- Holds the outer bearing and the lip seal of a crawler's driven wheel, on the outboard side of its leg. Needed: 40 a year.
- Datum: the axle's centre on the leg's inner face, measured outboard.
- The leg is 5 mm thick, with a 28 mm bore and three M3 threads on an 18 mm radius.
- Bearing: 12 x 24 x 6, from 1 to 7 mm. A collar on the axle pushes its inner ring outboard.
- Seal: 12 x 22 x 7, fitted from outboard after the axle has been pressed into the bearing. A tubular support, 15.8 mm outside, must reach the bearing's inner ring from that side.
- Loads on the bearing from the wheel: 650 N radially when it jams at the leg drive's peak, 108 N outboard.
- Room: the wheel's hub starts at 25 mm; screw heads on the leg begin at a radius of 21.3 mm.
- Hosed-down soot, IP65. The flange is screwed to the leg on a film of flange sealant.

All the important surfaces are round and share one axis, so the cap is turned from 6061 bar. Spigot and bearing seat are cut in one chucking, which keeps the axle true to the leg.

The bearing goes in from the inboard end and stops on a shoulder at 7 mm, so the outboard thrust presses it against solid metal. The seat is 23.985 mm for a light press. The 27.96 mm spigot leaves 2 mm of wall round it, and the leg's bore backs that wall.

Beyond the shoulder a 19 mm passage opens into the 22 mm seal seat. The tubular support passes through both before the seal is fitted. The seal then sits flush with the end at 17 mm, 8 mm short of the hub.

The flange is 42 mm across and 4 mm thick, just inside the screw heads on the leg. The boss is 30 mm, which clears the cap's own M3 heads by 0.25 mm.

The model, in FreeCAD:

```python
"""Bearing cap."""

import math
import FreeCAD as App
import Part
from FreeCAD import Vector

CLEAR = {2.5: 2.9, 3: 3.4, 4: 4.5, 5: 5.5}
BEARINGS = {"688": (8, 16, 5, 10.6), "698": (8, 19, 6, 11.5), "6801": (12, 21, 5, 14.9), "6901": (12, 24, 6, 15.8)}  # bore, outside, width, inner ring
SEAL_OD = 22
SEAL_W = 7
SEATS = {size: outside - 0.015 for size, (_, outside, _, _) in BEARINGS.items()}  # N7
LEAD = 0.4  # lead-in chamfers
LEG_T = 5
CAP_SPIGOT, CAP_FLANGE, CAP_FLANGE_T, CAP_BOSS, CAP_END, CAP_RELIEF = 28, 42, 4, 30, 17, 19
CAP_BEARING_Z = 1
FLANGE_BOLT_R = 18


def polar(r, angle):
    return (r * math.cos(math.radians(angle)), r * math.sin(math.radians(angle)))


def ring(r, count, start=0):
    return [polar(r, start + 360 * k / count) for k in range(count)]


def turned(points):
    """A half section (r, z), ready to be revolved about z."""
    corners = [Vector(r, 0, z) for r, z in points]
    return Part.Face(Part.makePolygon(corners + corners[:1]))


def cap_profile():
    """Outside from the spigot up, and inside from the seal down."""
    spigot, seat, seal, start, flange = (CAP_SPIGOT - 0.04) / 2, SEATS["6901"] / 2, SEAL_OD / 2, 0.3, LEG_T + CAP_FLANGE_T
    shoulder, floor = CAP_BEARING_Z + BEARINGS["6901"][2], CAP_END - SEAL_W - 0.3
    outside = [(spigot - LEAD, start), (spigot, start + LEAD), (spigot, LEG_T), (CAP_FLANGE / 2, LEG_T), (CAP_FLANGE / 2, flange), (CAP_BOSS / 2, flange), (CAP_BOSS / 2, CAP_END - LEAD), (CAP_BOSS / 2 - LEAD, CAP_END)]
    inside = [(seal + LEAD, CAP_END), (seal, CAP_END - LEAD), (seal, floor), (CAP_RELIEF / 2, floor), (CAP_RELIEF / 2, shoulder), (seat, shoulder), (seat, start + LEAD), (seat + LEAD, start)]
    return outside, inside


outside, inside = cap_profile()
cap = turned(outside + inside).revolve(Vector(0, 0, 0), Vector(0, 0, 1), 360)
for x, y in ring(FLANGE_BOLT_R, 3, 90):
    cap = cap.cut(Part.makeCylinder(CLEAR[3] / 2, CAP_END, Vector(x, y, 0)))

result = cap
Part.show(result)
```
